Your part keeps an arm on its shoulder ball, and supplies most of the friction that holds the arm's pose. Take the ball's centre as datum, with z towards the stud that carries the ball.

The ball is 20 mm, anodised aluminium, on a 9 mm neck that widens to a 12 mm shank. The ring must pass over the shank before assembly. The arm offers a flat seat at z = 0 in a recess 38.4 mm wide, with three pilot holes for 2.2 mm tapping screws on a 30 mm circle; their heads are 4.2 mm across and 1.8 mm high.

A spring on the far side drives the ball towards +z with 150 N. The joint must hold 0.5 N m and let the arm lean 30° from the stud. It is moved by hand, dry and indoors. We need 100 a year.

To hold 0.5 N m from a 150 N spring I use a wedge: the seat closes just past the ball's equator. I turn the ring from acetal, which slides smoothly on anodised aluminium without grease.

The ring is 38 mm across and 4.5 mm thick. Its spherical seat runs 4 mm past the equator, to an angle of asin(4/10.04) = 23.5°. The rim then bears with 150 / sin 23.5° = 376 N. At friction 0.2 and a 9.2 mm lever this gives 0.69 N m from the ring alone when the arm turns about the ring's axis. When the arm leans, the rim's mean lever is only 7.3 mm, and the ring gives 376 × 0.2 × 7.3 = 0.55 N m, still above the 0.5 needed. Both are before play takes its share.

The mouth is 18.4 mm wide: it holds the 20 mm ball and passes the 12 mm shank. A 45° flare beyond it leaves room for the neck to lean. Three counterbores, 2 mm deep, sink the screw heads and leave 2.5 mm beneath them. Creep will lower the friction somewhat over time.

The model, in OpenSCAD:

```openscad
// Shoulder ring.

$fn = 192;

eps = 0.01;

lead_in = 0.5;
seat_play = 0.04;  // on the radius of a ball's seat, before its spring closes it
clearance = 2.5;  // for a 2.2 screw
shoulder_ball = 20;

module circle_of_three(pitch, start = 60) {
    for (k = [0:2])
        rotate([0, 0, start + 120 * k])
            translate([pitch / 2, 0, 0])
                children();
}

// Holds the ball from beyond its equator, on the +z side.
module ball_ring(ball, d, t, wrap, pitch, clearance, bore, seat) {
    r = ball / 2 + seat_play;
    mouth = sqrt(pow(r, 2) - pow(wrap, 2));
    wrap_angle = asin(wrap / r);
    steps = 24;

    difference() {
        rotate_extrude()
            polygon(concat(
                [for (i = [0:steps])
                    let (a = wrap_angle * i / steps)
                    [r * cos(a), r * sin(a)]],
                [
                    [mouth + t - wrap, t],
                    [d / 2 - lead_in, t],
                    [d / 2, t - lead_in],
                    [d / 2, lead_in],
                    [d / 2 - lead_in, 0]
                ]
            ));

        circle_of_three(pitch, 0) {
            translate([0, 0, -eps])
                cylinder(d = clearance, h = t + 2 * eps);
            translate([0, 0, seat])
                cylinder(d = bore, h = t - seat + eps);
        }
    }
}

ball_ring(ball = shoulder_ball, d = 38, t = 4.5, wrap = 4, pitch = 30,
          clearance = clearance, bore = 4.763, seat = 2.5);
```
